Our flying gripper holds a foam brick by needles that slide out of its sole at a slant. I need the needle, 30 a year.

Positions are radius and height above the sole. A servo horn turns about (25, 16) and holds the needle's tail 12.5 mm from there. It swings from 45° above level, withdrawn, to 35° below, gripping. The needle slides through a guide hole at (46.5, 0.4), 1.8 mm wide.

The horn is 1.5 mm thick with a 1.3 mm hole. Its faces lie 3.5 and 5.0 mm to the side of the needle's plane. A 1 mm shoulder on the near side and a 3.2 mm collar on the far side keep the tail in the horn, each with 0.1 mm of play.

Withdrawn, the point should stand 1 to 2 mm below the sole, against skidding. Gripping, it should reach at least 8 mm deep. The servo can push with 12 N, but the light vehicle can hold down only about 2 N per needle.

Only 2 N is available to enter the foam, so the needle must be thin and sharp. A wire of 1.2 mm fits the horn and the guide.

Withdrawn, the tail is 27.5 mm from the guide hole. A shank of 29.5 mm leaves the point 1.4 mm below the sole and always in its guide. Gripping, the same length reaches 8.8 mm deep.

The tail turns off at a right angle and is 8.4 mm long, enough for shoulder, horn and collar. The bend has a 2.4 mm radius and ends where the shoulder begins, so it cannot enter the horn's hole.

The horn pushes 4.25 mm beside the shank. At 12 N that bends the wire with 51 N mm, or 300 MPa. Soft wire would take a set, so I use spring steel, bent cold. Buckling needs over 200 N.

One flat, ground at 20° to the axis, makes a point about 3 mm long.

The model, in FreeCAD:

```python
"""Pin. The shank runs along z to the point, the tail along y."""

import math
import FreeCAD as App
import Part
from FreeCAD import Vector

PIN_D, PIN_L, PIN_TAIL, PIN_BEND_R, PIN_BEVEL, PIN_LAND = 1.2, 29.5, 8.4, 2.4, 20, 0.1  # released, the points stand 1.4 proud against skidding

shank = Part.makeCylinder(PIN_D / 2, PIN_L - PIN_BEND_R, Vector(0, 0, PIN_BEND_R))
tail = Part.makeCylinder(PIN_D / 2, PIN_TAIL - PIN_BEND_R, Vector(0, PIN_BEND_R, 0), Vector(0, 1, 0))
section = Part.Face(Part.Wire(Part.makeCircle(PIN_D / 2, Vector(0, 0, PIN_BEND_R))))
bend = section.revolve(Vector(0, PIN_BEND_R, PIN_BEND_R), Vector(1, 0, 0), 90)
pin = shank.multiFuse([bend, tail]).removeSplitter()

# needle point
y = PIN_LAND - PIN_D / 2
rise = PIN_D / math.tan(math.radians(PIN_BEVEL))
bevel = Part.Face(Part.makePolygon([
    Vector(-PIN_D, y - PIN_D, PIN_L + rise),
    Vector(-PIN_D, y + PIN_D, PIN_L - rise),
    Vector(-PIN_D, y + PIN_D, PIN_L + rise),
    Vector(-PIN_D, y - PIN_D, PIN_L + rise),
])).extrude(Vector(2 * PIN_D, 0, 0))
pin = pin.cut(bevel)

result = pin
Part.show(result)
```
